Users step on and off a treadmill over a side tread, and this member carries that tread and links the front and rear of the frame. The deck follows an arc of 4,000 mm radius; the end plates' outer faces lie 231 mm from the machine's middle and reach 95 mm above the arc, leaving about 505 mm between them unsupported, two 50 mm square legs stand 286 mm from the middle, and a handrail post's bracket is welded to the underside. A rubber pad, the gently sloping top of the plastic side cover and the tread lie on top, held by 4.2 mm tapping screws 265 mm from the middle at ±96, ±360 and ±600 mm along the arc, a person puts 1,500 N on it anywhere, and 4,000 are made a year.

It has to reach from the plates to the outer face of the legs, 231 to 311 mm from the middle, so I lay an 80 x 30 mm rectangular steel tube flat. One member then joins both and gives the tread a broad seat.

The tube is rolled to the deck's curve. Bent across its 30 mm height to a radius of about 3.9 m, its outer fibres stretch only 15 / 3,910 = 0.4 %.

A wall of 2 mm is enough. With 1,500 N in the middle of the free 505 mm, the moment is 189 Nm and the section modulus 4,580 mm³, which gives 41 MPa. It is mild steel, because it is welded to plates and legs.

Six 3.5 mm pilot holes are drilled through the top wall in a jig, square to the slightly sloping tread, and the tapping screws cut their own thread there.

The part in FreeCAD (millimetres):

```python
"""Side beam, as it stands on the machine's right: X forward, Y up from the floor, Z outward from the machine's middle.

s runs forward along the deck's arc from the arc's middle, v upward from the arc.
"""

import math
import FreeCAD as App
import Part
from FreeCAD import Vector

DECK_R, DECK_Y, DECK_Z, DECK_RISE = 4000, 3, 191, 2.4
SLATS = 60
SLAT_PITCH = 60
TRACK_R = 100
ROLLER_S = (SLATS * SLAT_PITCH - 2 * math.pi * TRACK_R) / 4
PLATE_X = 226
PLATE_T = 5
PLATE_OUT = PLATE_X + PLATE_T
BEAM_W, BEAM_H, BEAM_WALL, BEAM_TOP, BEAM_S = 80, 30, 2, 105, 720
BAND = [(221, 115, 0, ROLLER_S, 1, 0), (330, 110, 0, 731, 1, 0.3), (358, 95, 7, 718, 0.9, 0.6), (383, 82, 14, 662, 0.8, 0.9),
        (381, 71, 14, 662, 0.2, 1), (374, 64, 14, 662, 0.3, 1), (374, 58, 14, 662, -0.3, 1), (379, 51, 14, 662, -0.3, 1)]
TREAD_X = 265
FILLER_S = 96
TREAD_SCREWS = (-600, -360, -FILLER_S, FILLER_S, 360, 600)
TOP_SLOPE = math.degrees(math.atan2(BAND[0][1] - BAND[1][1], BAND[1][0] - BAND[0][0]))
TOP_V = BAND[0][1] - (TREAD_X - BAND[0][0]) * math.tan(math.radians(TOP_SLOPE))


def deck(s, v=0):
    """A place on the deck, in the side view."""
    return (
        App.Placement(Vector(DECK_Y, DECK_Z, 0), App.Rotation(Vector(0, 0, 1), DECK_RISE))
        * App.Placement(Vector(0, DECK_R, 0), App.Rotation(Vector(0, 0, 1), math.degrees(s / DECK_R)))
        * App.Placement(Vector(0, v - DECK_R, 0), App.Rotation())
    )


def on_top(s):
    """A place on the sloping top of a side cover, in the side view, with Z upward."""
    return deck(s, TOP_V) * App.Placement(Vector(0, 0, TREAD_X), App.Rotation(Vector(1, 0, 0), TOP_SLOPE - 90))


def along_deck(section, s):
    """A section across the deck (x, v), swept from -s to s."""
    start = deck(-s) * App.Placement(Vector(0, 0, 0), App.Rotation(Vector(0, 1, 0), -90))
    face = section.copy()
    face.Placement = start * section.Placement
    centre = deck(0, DECK_R).Base
    return face.revolve(centre, Vector(0, 0, 1), math.degrees(2 * s / DECK_R))


def box_section(width, height, wall, radius):
    x, y = width / 2 - radius, height / 2 - radius
    core = Part.makePolygon([Vector(-x, -y, 0), Vector(x, -y, 0), Vector(x, y, 0), Vector(-x, y, 0), Vector(-x, -y, 0)])
    outside = Part.Face(core.makeOffset2D(radius).Wires[0])
    inside = Part.Face(core.makeOffset2D(radius - wall).Wires[0])
    return outside.cut(inside).Faces[0]


def drilled(part, holes):
    """holes: (place of the mouth, diameter, depth), each drilled toward -Z of its place."""
    for place, d, depth in holes:
        down = place.Rotation.multVec(Vector(0, 0, -1))
        part = part.cut(Part.makeCylinder(d / 2, depth, place.Base, down))
    return part


def beam_holes():
    return [(on_top(s), 3.5, 15) for s in TREAD_SCREWS]


section = box_section(BEAM_W, BEAM_H, BEAM_WALL, 3).translated(
    Vector(PLATE_OUT + BEAM_W / 2, BEAM_TOP - BEAM_H / 2, 0)
)

result = drilled(along_deck(section, BEAM_S), beam_holes())
Part.show(result)
```
